- Holds the four sockets by which a robot's camera head is plugged in, and closes the head's cap from below.
- Datum: the centre line of the column it slides into.
- The cap's lower face has a 69 mm bore, with the leads inside, and two M3 threads 38 mm to each side of the centre.
- The column is 84 mm across inside. Each corner is filled by a block that starts 25 mm from both centre lines, with an 8 mm rounded corner.
- Sockets: M12 × 1.5 thread, 4 mm long, under a 15 mm hexagon. They screw in from below and must open into the bore.
- Plugs are 14.5 mm in diameter and are turned by hand.
- Load: 60 N pull on a plug.
- Damp air, no direct rain.
- 100 a year.

The plate has to pass down the column with the cap, so its outline follows the column's inside: 83.6 mm across, 0.2 mm clear on each side, with long corner cuts that miss the blocks by 0.6 mm.

The sockets sit on a 36 mm circle at 45°. Neighbours are 25.5 mm apart, which leaves 11 mm between plugs for fingertips, and all four holes stay well inside the 69 mm bore.

I cut it by laser from 4 mm 6061 and tap the four holes M12 × 1.5. The thickness equals the sockets' thread, so they need no nuts on the side that is closed off. Two 3.4 mm holes take the M3 screws.

When a plug is pulled, the plate hangs on screws 76 mm apart. The plug sits 12.7 mm to the side of their line, so the plate also bears on the cap's far edge, and the nearer screw takes 49 N. At the sockets, 25.3 mm from that screw, this makes 1.24 Nm. Two holes leave 58 mm of width there, so the stress is about 8 MPa, which 6061 bears easily.

CAD program (CadQuery, mm):

```python
"""Socket plate."""

import cadquery as cq

CLEAR = {3: 3.4, 4: 4.5, 5: 5.5, 6: 6.6, 8: 9}

COLUMN = 90
COLUMN_WALL = 3
COLUMN_SCREW_Z = 770
SPIGOT_LOW = COLUMN_SCREW_Z - 10
SOCKET_PLATE_Z = SPIGOT_LOW - 4
SOCKET_PLATE_SCREWS = [(-38, 0), (38, 0)]
HEAD_SOCKETS = (36 / 2, 45, 360, 4)  # supply, CAN and an Ethernet line for each camera

SPIGOT_HALF = COLUMN / 2 - COLUMN_WALL - 0.2
SPIGOT_PLAN = [
    (12, SPIGOT_HALF),
    (SPIGOT_HALF, 12),
    (SPIGOT_HALF, -12),
    (12, -SPIGOT_HALF),
    (-12, -SPIGOT_HALF),
    (-SPIGOT_HALF, -12),
    (-SPIGOT_HALF, 12),
    (-12, SPIGOT_HALF),
]


def make_socket_plate():
    """Shuts the cap from below, and carries the sockets in which the cap's leads end.
    The origin is on the column's centre line at the floor under the robot, 756 mm below the plate."""
    t = SPIGOT_LOW - SOCKET_PLATE_Z
    return (
        cq.Workplane("XY", origin=(0, 0, SOCKET_PLATE_Z))
        .polyline(SPIGOT_PLAN)
        .close()
        .extrude(t)
        .edges("|Z")
        .fillet(2)
        .faces(">Z")
        .workplane(origin=(0, 0, SPIGOT_LOW))
        .polarArray(*HEAD_SOCKETS)
        .hole(12)  # M12 x 1.5
        .pushPoints(SOCKET_PLATE_SCREWS)
        .hole(CLEAR[3])
    )


result = make_socket_plate()
```
